The floor carries everything inside a 33 kg rack power supply and slides on flat rails, so nothing may stand out below. Datum: x from the centreline, y from the front edge, mm.

- Depth 584; the walls' outer faces are 431.8 apart.
- Parts with M4 threads facing down: walls x ±206, y 54, 217, 380, 543; heat sinks, 110 × 160 rectangles about (-25,425) and (105,425); posts x -93 and 180, y 150 and 455; crossbar x ±60 and ±180, y 135; rear panel (±70,563).
- Feet with M4 clearance holes, reached only from above: 69 × 60 about (-155,420); 64 × 44 about (-155,172); 66 × 66 about (-45,212); 152 × 30 about (-85,78) and (100,78); 30 × 152 about (50,226); singles (-172,244), (-138,316).
- Four hexagon spacers, tapped M4 and turned on from above: 62 × 96 about (152,230).
- Rectifier, one M4, at (-100,222), shedding 20 W into the floor.
- M4 earth lugs: (-112,510), (-150,28).
- Knocks of 3 g.
- 300 a year.

A flat sheet with no folds leaves every side open while the heavy parts go on. I use 3 mm 5052 aluminium, laser-cut: it spreads the rectifier's 20 W, and it is thick enough for flush screws. It is 431 mm wide, 0.4 mm inside each wall's outer face, with 1 mm corner radii.

The 26 screws that go in from below get 4.5 mm holes, countersunk to 8.6 mm. The cone is (8.6 − 4.5) / 2 = 2.05 mm deep, which leaves 0.95 mm of straight hole under each head.

Everything reached only from above gets a pressed-in M4 stud, flush underneath, so nobody has to hold a bolt head. That makes 33 holes of 4 mm, the rectifier's and the earth lugs' included.

The sheet is powder-coated, but left bare at the earth lugs, the screw seats and under the rectifier, where paint would block current or heat. The crossbar supplies most of the stiffness across the width.

CAD program (CadQuery, mm):

```python
"""Floor."""

import cadquery as cq

DEPTH = 584
FLOOR_W = 431
FLOOR_T = 3
RECESS = 6
LID_SCREW_X, LID_SCREW_Y, LID_SCREW_PITCH = 206, 54, 163
RIB_Y = 135
RIB_PITCH = 120
LIP_HOLE = 15
LIP_SPAN = 140
CLEAR = {3: 3.4, 4: 4.5, 5: 5.5, 6: 6.6}
COUNTERSINK = 8.6
MAINS_X = -155
FAN_XS = (-25, 105)
FILTER_AT = (MAINS_X, 420)
FILTER_SPAN = (69, 60)
CONTACTOR_AT = (MAINS_X, 280)
CONTACTOR_HOLES = [(-17, -36), (17, 36)]
AUX_AT = (MAINS_X, 172)
AUX_SPAN = (64, 44)
BRIDGE_AT = (-100, 222)
CAN_X = -45
CAN_Y = 212
CAN_PITCH = 66
CAN_FEET = 66
BUS_CHOKE_AT, CHOKE_AT, TRANSFORMER_AT = (-85, 78), (100, 78), (50, 226)
TAP_AT = (152, 230)
TAP_SPAN = (62, 96)
POST_XS = (-93, 180)
POST_YS = (150, 455)
FLOOR_BONDS = [(-112, 510), (-150, 28)]
SINK_W = 120
SINK_L = 200
SINK_BASE = 10
SINK_Y = 425
STRAP_SPAN = (152, 30)


def grid(dx, dy, nx=2, ny=2, at=(0, 0)):
    return [(at[0] + (i - (nx - 1) / 2) * dx, at[1] + (j - (ny - 1) / 2) * dy) for j in range(ny) for i in range(nx)]


def shift(points, dx, dy):
    return [(x + dx, y + dy) for x, y in points]


LID_SCREWS = [(x, LID_SCREW_Y + i * LID_SCREW_PITCH) for x in (-LID_SCREW_X, LID_SCREW_X) for i in range(4)]
RIB_SCREWS, LIP_SCREWS = grid(RIB_PITCH, 0, 4, 1, (0, RIB_Y)), grid(LIP_SPAN, 0, 2, 1, (0, DEPTH - RECESS - LIP_HOLE))
STRAP_STUDS = grid(*STRAP_SPAN, at=BUS_CHOKE_AT) + grid(*STRAP_SPAN[::-1], at=TRANSFORMER_AT) + grid(*STRAP_SPAN, at=CHOKE_AT)
UNIT_STUDS = grid(*FILTER_SPAN, at=FILTER_AT) + shift(CONTACTOR_HOLES, *CONTACTOR_AT) + grid(*AUX_SPAN, at=AUX_AT) + grid(CAN_FEET, CAN_PITCH, at=(CAN_X, CAN_Y))
TAP_STUDS = grid(*TAP_SPAN, at=TAP_AT)
STUDS = STRAP_STUDS + UNIT_STUDS + TAP_STUDS + FLOOR_BONDS
POSTS = [(x, y) for y in POST_YS for x in POST_XS]
SINK_FEET = grid(SINK_W - SINK_BASE, SINK_L - 40)
MODULE_SCREWS = [p for x in FAN_XS for p in shift(SINK_FEET, x, SINK_Y)] + POSTS + RIB_SCREWS

floor = (
    cq.Workplane("XY")
    .box(FLOOR_W, DEPTH, FLOOR_T, centered=(True, False, False))
    .edges("|Z")
    .fillet(1)
    .faces(">Z")
    .workplane(origin=(0, 0, 0))
    .pushPoints(STUDS + [BRIDGE_AT])
    .hole(4)
    # the YX plane faces down, with local x along global y
    .copyWorkplane(cq.Workplane("YX"))
    .pushPoints([(y, x) for x, y in LID_SCREWS + MODULE_SCREWS + LIP_SCREWS])
    .cskHole(CLEAR[4], COUNTERSINK, 90)
)

result = floor
```
